- Caps a table's pull-out leg and carries the raised leaf.
- Datum: the leg's axis, with heights from the floor.
- The leg's head is 40 mm square and ends at 666 mm. The upper edge of a beech rail shows in it, and takes a 4 × 30 mm wood screw 5 mm behind the axis, 18 mm deep.
- Two battens under the leaf, centred 70 mm to each side and 28 mm wide, rest on it at 678 mm. Their notches are 36 mm long, fore and aft.
- Parked, an apron stands 20 mm behind the axis, and the hanging battens come within 13.5 mm in front of it at a height of 658 mm.
- A hinge passes overhead at 688 mm.
- Load: 298 N down, the leaf's own weight included, at worst all on one batten.
- Indoors; it shows when the table is open.
- 100 a year.

Between the apron and the hanging batten there are 33.5 mm, so the bearer is 30 mm wide. That also drops into a 36 mm notch with 3 mm to spare at each side. Its length of 180 mm reaches 6 mm past the battens' outer faces.

Only 12 mm lie between the leg's head and the battens. A plain 12 mm strip would be weak along its whole length and easy to knock round. I take 20 mm stock and cut an 8 mm recess underneath, 40.2 mm wide, so that it straddles the head and can't turn.

The weakest place is beside the leg, where 12 × 30 mm remains. With the whole load on one batten, 298 × 50 / 720 = 21 MPa, which asks for a hardwood: beech.

A countersunk 4.5 mm hole in the middle takes the screw. The long upper edges are rounded to 2 mm to slip into the notches. It is routed and drilled, then painted.

CAD program (OpenSCAD, mm):

```openscad
// Bearer. Its origin is the middle of the underside, 5 mm behind the leg's axis and 658 mm above the floor; x runs along it, z up.

$fn = 96;

BOARD = 20;
EASE = 2;
HEAD = 8;
CLEAR = 4.5;
DRAW_LEG = 40;
FIT = 0.2;
BEARER_L = 180;
BEARER_W = 30;
LAP = 8;
eps = 0.01;

module lap() {
    translate([-(DRAW_LEG + FIT) / 2, -BEARER_W / 2 - eps, -eps])
        cube([DRAW_LEG + FIT, BEARER_W + 2 * eps, LAP + eps]);
}

// board with its two long top edges eased
module board() {
    rotate([90, 0, 90])
        linear_extrude(BEARER_L, center = true)
            hull() {
                translate([-BEARER_W / 2, 0])
                    square([BEARER_W, BOARD - EASE]);
                for (side = [-1, 1])
                    translate([side * (BEARER_W / 2 - EASE), BOARD - EASE])
                        circle(EASE);
            }
}

// through hole with a 90 degree countersink in the top
module screw_hole() {
    rotate_extrude()
        polygon([
            [0, -eps],
            [CLEAR / 2, -eps],
            [CLEAR / 2, BOARD - (HEAD - CLEAR) / 2],
            [HEAD / 2 + eps, BOARD + eps],
            [0, BOARD + eps]
        ]);
}

module bearer() {
    difference() {
        board();
        lap();
        screw_hole();
    }
}

bearer();
```
